Steel floor and shelf sheets, 3 mm thick, span a welded machine frame and need support from below.

Requirements:
- Bridge the 808 mm between two side rails and be welded to them. Datum: the left rail's face and the sheet's underside.
- Stay within 100 mm below the sheet.
- Worst case, under a lift: if it jams, 4.6 kN comes down in two equal parts, 147 and 377 mm from the left.
- Under the shelf, pairs of water hoses hang in plastic clips, each with an M4 screw, on the middle line 50, 100, 150 and 440 mm from the left.
- One bearer also holds a clamp for gas tubes against its rear face: two M4 screws, 520 and 700 mm from the left and 20 mm below the sheet. The clamp is taken off for service.
- Dry indoor air; coated with the frame
- 500 a year: one design for all places

The jammed lift decides the section. Taken as simply supported, the two loads of 2.3 kN bend the bearer with 643 N·m at the inner one. A 40 × 40 mm square tube with 2 mm walls has a modulus of about 3.5 cm³, so it sees 185 MPa, under the 235 MPa yield of S235. The welded ends and the sheet above help further. It also takes less than half of the height allowed.

It is sawn to 808 mm. Four M4 threads in the underside take the hose clips and vent the tube during welding.

The gas clamp comes off for service, and three turns of thread in a 2 mm wall would wear. There I drill two 6 mm holes in the rear wall for M4 rivet nuts, at half the tube's height. All five bearers get every hole, which costs a few seconds of drilling and saves a second part number.

CAD program (build123d, mm):

```python
"""Bearer."""

from build123d import *

BENCH_W = 928
POST = 60
RAIL_H = 100
BEARER = 40
TUBE_WALL = 2
TUBE_R = 4
MIDDLE_X = BENCH_W - POST
LEFT_BAY = MIDDLE_X - POST
HOSE_LANES = {"Stage": 110, "Antenna": 160, "Cavity": 210, "Isolator": 500}  # x of each pair of hoses under the frame
GAS_BOX_X = 670
RISER_CLAMP_SCREWS = 180
RISER_NUT_D = 6
UP = (0, 0, 1)
DOWN = (0, 0, -1)
RIGHT = (1, 0, 0)
BACK = (0, 1, 0)
HANGING = (Align.CENTER, Align.CENTER, Align.MAX)


def at(point, z=UP, x=None):
    """A place whose z axis points along z."""
    return Plane(origin=point, z_dir=z, x_dir=x or (BACK if abs(z[0]) == 1 else RIGHT)).location


def span(length):
    return -length / 2, length / 2


def level(points, z, way=UP):
    """Places at one height, for holes and for what goes into them."""
    return [at((x, y, z), way) for x, y in points]


def drill(places, d, depth):
    """Holes that go in against each place's z."""
    with Locations(*places):
        Cylinder(d / 2, depth, align=HANGING, mode=Mode.SUBTRACT)


def box_section(w, h, plane):
    with BuildSketch(plane) as section:
        RectangleRounded(w, h, TUBE_R)
        RectangleRounded(w - 2 * TUBE_WALL, h - 2 * TUBE_WALL, TUBE_R - TUBE_WALL, mode=Mode.SUBTRACT)
    return section.sketch


def rail(length, w=POST, h=RAIL_H, clips=()):
    """A tube along x that lies on z = 0; the M4 holes in its underside vent it and take hose clips, on just under three turns."""
    with BuildPart() as tube:
        extrude(box_section(w, h, Plane((0, 0, h / 2), BACK, RIGHT)), length)
        if clips:
            drill(level(clips, 0, DOWN), 4, TUBE_WALL)
    return tube.part


with BuildPart() as tube:
    add(rail(LEFT_BAY, BEARER, BEARER, [(x - POST, 0) for x in HOSE_LANES.values()]))
    drill([at((GAS_BOX_X - POST + x, BEARER / 2, BEARER / 2), BACK) for x in span(RISER_CLAMP_SCREWS)], RISER_NUT_D, TUBE_WALL)

result = tube.part
```
